Whoever punches down wires at the back of a patch panel needs the colour order in view. This label shows it on each rear cover.
- Place: a flat black plastic strip, 22 mm wide and 108 mm long.
- At 49.7 mm either side of the strip's middle is a screw well, 6.4 mm across. The screws are driven after the covers go on and may be undone in service, with the label in place.
- Cable-tie loops stand on the strip from 46.4 mm outward, centred 6.3 mm either side of its middle line.
- Dry indoor air; fingers and cables brush over it.
- Four on each panel, 200,000 a year.

Printed self-adhesive PET film stands rubbing better than paper and is cut on a simple steel-rule die. At 0.15 mm thick it lies almost flush, with little edge for cables to catch.

I use nearly all of the free flat, because the colour key must be read at arm's length: 90.5 x 20.8 mm. That ends 1.15 mm short of the tie loops and leaves about 0.6 mm along each side for placing by hand.

The screw wells begin 46.5 mm from the middle, only 1.25 mm beyond the label's ends. A round notch, 5.2 mm across, at each end takes the film back from the well, where a screwdriver would scuff it: to 3.3 mm on the middle line and 2.0 mm at the notch's corners. The four outer corners are rounded to 0.5 mm so that they do not lift. So are the four where the notches meet the ends: left sharp, they would lie 1.9 mm from the wells and could lift too.

The model, in FreeCAD:

```python
"""Wiring label."""

import FreeCAD as App
import Part
from FreeCAD import Vector

FILM = 0.15
LABEL_L, LABEL_W, LABEL_R, NOTCH_D, NOTCH_X = 90.5, 20.8, 0.5, 5.2, 45.8

notch = Part.makeCylinder(NOTCH_D / 2, FILM, Vector(NOTCH_X, 0, 0))
notches = [notch, notch.rotated(Vector(0, 0, 0), Vector(0, 0, 1), 180)]

label = Part.makeBox(LABEL_L, LABEL_W, FILM, Vector(-LABEL_L / 2, -LABEL_W / 2, 0))
label = label.cut(notches)  # before the fillet, which rounds the notches' corners too
upright = [e for e in label.Edges if e.BoundBox.ZLength > FILM / 2]
label = label.makeFillet(LABEL_R, upright)

result = label
Part.show(result)
```
